This part holds the lever of a wearable arm support out from the right-hand column, an upright tube 26.9 mm across, and stops the lever at 30 and 130 degrees up from hanging. From the column's axis, a stainless M6 button-head screw comes outward through 6.6 mm holes in the tube, and in a plug that backs its wall there, and reaches 21.5 mm; the lever turns on a shoulder screw (8 mm shoulder, 35 mm long, M6 end 11 mm long) whose head seats at 70.4 mm, and its bush flange, 15 mm across, begins at 50.5 mm. The lever's inner face has a key 6 mm wide and 4.5 mm high lying along the lever, with its top at 51.5 mm and a 14 mm round boss at its middle. The pivot carries up to 350 N at 62 mm, mainly along the lever, and the stops take 15 N m. It is used outdoors, and 50 are needed a year.

It is a spacer, a screw seat and a stop in one, so I turn it from 25 mm 6061 bar and mill both ends.

The inner end is hollowed to the column's 26.9 mm. That saddle keeps the stub from turning when the lever hits a stop. It bears 12.5 mm up and down the column, so 17 N m from an upright load on the pivot needs about 1.4 kN of clamping, which an M6 screw gives easily.

With the lever level, though, the load pushes the stub round the column, and there a round saddle holds by friction alone. 350 N at 62 mm is 22 N m, or 1.6 kN at the saddle's radius of 13.45 mm. At a friction of 0.2 that needs about 8 kN of clamping, and the screw gives about 5 kN. As drawn, the stub can slip by 1.3 degrees, until the screw meets the side of its hole. So the saddle must also be bonded to the column with structural epoxy, bare metal to bare metal: over its 470 mm² the 1.6 kN is only about 3.4 MPa.

An M6 thread runs right through and serves both screws, whose ends stay almost 3 mm apart. The pivot's shoulder sits 15 mm deep in an 8.02 mm bore, so the thread is not bent.

The outer face is at 50.4 mm, 0.1 mm short of the bush. Beyond it the rim stands 5.3 mm higher and is milled away wherever the key sweeps. What remains is two dogs, 4.5 mm thick. They overlap the key by 4.2 mm, and 15 N m presses on them with about 40 MPa.

The model, in build123d:

```python
"""Right stub."""

import math
from build123d import *

RIGHT, LEFT = 1, -1
SIDES = (RIGHT, LEFT)
LIFT_RANGE = (30, 130)
TUBE_D = 25
BUSH_FLANGE, PLAY = 1, 0.1
COLUMN_D = 26.9
LEVER_OFFSET = 62
PIVOT_D = 8
SHOULDER_IN = 15
ROOT_FLAT = 10.5
STUB_START = 8.5
STUB_END = LEVER_OFFSET - ROOT_FLAT - BUSH_FLANGE - PLAY
DOG_R = 8
DOG_H = 5.3
KEY_W = 6


def sin(angle):
    return math.sin(math.radians(angle))


def cos(angle):
    return math.cos(math.radians(angle))


def at(origin, z=(0, 0, 1), x=None):
    return Plane(origin, x_dir=x, z_dir=z).location


def rod(start, along, d, length, mode=Mode.ADD):
    with Locations(at(start, along)):
        Cylinder(d / 2, length, align=(Align.CENTER, Align.CENTER, Align.MIN), mode=mode)


def bore(start, along, d, length):
    rod(start, along, d, length, Mode.SUBTRACT)


def outline(corners, plane=Plane.XY):
    """A sketch through corners (x, y) or (x, y, radius)."""
    with BuildSketch(plane) as sketch:
        Polygon(*[c[:2] for c in corners], align=None)
        for c in corners:
            if len(c) > 2:
                fillet(sketch.vertices().sort_by_distance((c[0], c[1], 0))[0], c[2])
    return sketch.sketch


def turned(profile):
    """A solid of revolution about Z from (radius, z) corners."""
    with BuildPart() as body:
        revolve(outline(profile, Plane.XZ), Axis.Z)
    return body.part


STUB_TOP = STUB_END + DOG_H
STUB_PROFILE = [(TUBE_D / 2 - 0.4, STUB_TOP), (TUBE_D / 2, STUB_TOP - 0.4), (TUBE_D / 2, STUB_START)]


def key_angles(hand):
    """Where the lever's key lies across the stub's end, at the two ends of the lift."""
    return sorted(hand * (a - 90) for a in LIFT_RANGE)


hand = RIGHT

with BuildPart() as part:
    add(turned([(0, STUB_TOP), *STUB_PROFILE, (0, STUB_START)]))
    bore((0, -TUBE_D, 0), (0, 1, 0), COLUMN_D, 2 * TUBE_D)
    bore((0, 0, 0), (0, 0, 1), 6, STUB_END)  # M6 right through
    bore((0, 0, STUB_END), (0, 0, -1), PIVOT_D + 0.02, SHOULDER_IN)
    with BuildSketch(Plane.XY.offset(STUB_END)):
        Circle(DOG_R)
        for a in key_angles(hand):
            Rectangle(2 * TUBE_D, KEY_W, rotation=a)
        for s in SIDES:
            Polygon((0, 0), *((s * TUBE_D * cos(a), s * TUBE_D * sin(a)) for a in key_angles(hand)), align=None)
    extrude(amount=DOG_H, mode=Mode.SUBTRACT)

result = part.part
```
